Drying accessories of up to 20 kg stand on this flange, the lid ring of a freeze dryer's cold trap, and seal on it with 350 mm gaskets; they need a flat round face 370 ±0.5 mm across with a central opening of 120 to 125 mm. From the centre of the underside, that face may lie up to 52 mm up, four 25 mm pillars stand beneath at x = ±150, y = ±70 mm with M6 studs reaching 6 mm up, a stainless pot 223 mm outside with a 1.5 mm wall is joined with its rim 1.5 mm up, and a sponge ring of 367 mm bore seals the lower rim to a cabinet whose top is 4 mm up. Each of the 200 made a year bears full vacuum with a margin of 3 and 50 N sideways up to 300 mm above the face, and is wetted by water and 70% ethanol.

I turn this ring all over from 316 stainless plate: the gasket needs a flat, smooth face, and melt water and ethanol reach it.

Its 14 mm thickness comes from the vacuum. Apart from the pillar holes, the weakest section is the 11 mm left above the weld groove. Allowing double stress for the port, it sees 2 × 1.24 × 0.101 × 175² / 11² = 63 MPa, against 205 / 3 = 68 allowed. A 13 mm ring would reach 77. The face also ends up 10 mm above the cabinet, so gaskets clear the cover.

Underneath, a 223.4 mm seat centres the pot's rim. The groove beside it, 7 mm wide and 3 mm deep, leaves a 3 mm lip, so the thin pot is welded to a section nearer its own thickness.

The pillar threads lie inside the gasket's circle, where a through hole would leak. They are blind, and the drill's point stops 2 mm below the face. The port is 122 mm, and the lower 9 mm of the rim is turned to 367 mm for the sponge ring.

CAD program (CadQuery, mm):

```python
"""Flange."""

import cadquery as cq

POT_Y = 252
FLANGE_D, FLANGE_T, PORT_D, STEP_D, STEP_H = 370, 14, 122, 367, 5
SEAT_DEEP, WELD_LIP, WELD_GROOVE = 1.5, 3, (7, 3)
POT_D = 220
POT_T = 1.5
PILLARS = [(x, POT_Y + y) for x in (-150, 150) for y in (-70, 70)]
FLANGE_TAP = (7.5, 10.5)


def revolved(*profile):
    """A solid of revolution from (diameter, z) points."""
    points = [(d / 2, z) for d, z in profile]
    return cq.Workplane("XZ").polyline(points).close().revolve(360, (0, 0), (0, 1))


def drilled(d, depth):
    """A hole down from z = 0, with the drill's point."""
    return revolved((0, 0), (d, 0), (d, -depth), (0, -depth - 0.3 * d))


def flange_underside():
    """The seat for the pot's rim, and the groove that leaves a thin lip to weld to: (diameter, z)."""
    seat = POT_D + 2 * POT_T + 0.4
    lip, (wide, deep) = seat + 2 * WELD_LIP, WELD_GROOVE
    return [(PORT_D + 1, SEAT_DEEP), (seat, SEAT_DEEP), (seat, 0), (lip, 0), (lip, deep), (lip + 2 * wide, deep), (lip + 2 * wide, 0)]


def flange_rim():
    step = FLANGE_T - STEP_H
    return [(STEP_D, 0), (STEP_D, step), (FLANGE_D - 1, step), (FLANGE_D, step + 0.5), (FLANGE_D, FLANGE_T - 0.5), (FLANGE_D - 1, FLANGE_T)]


def flange_port():
    return [(PORT_D + 1, FLANGE_T), (PORT_D, FLANGE_T - 0.5), (PORT_D, SEAT_DEEP + 0.5)]


flange = revolved(*flange_underside(), *flange_rim(), *flange_port())

# M6
tap = (
    drilled(5, FLANGE_TAP[1])
    .union(cq.Workplane("XY").circle(6 / 2).extrude(-FLANGE_TAP[0]))
    .rotate((0, 0, 0), (1, 0, 0), 180)
)
for x, y in PILLARS:
    flange = flange.cut(tap.translate((x, y - POT_Y, 0)))

result = flange
```
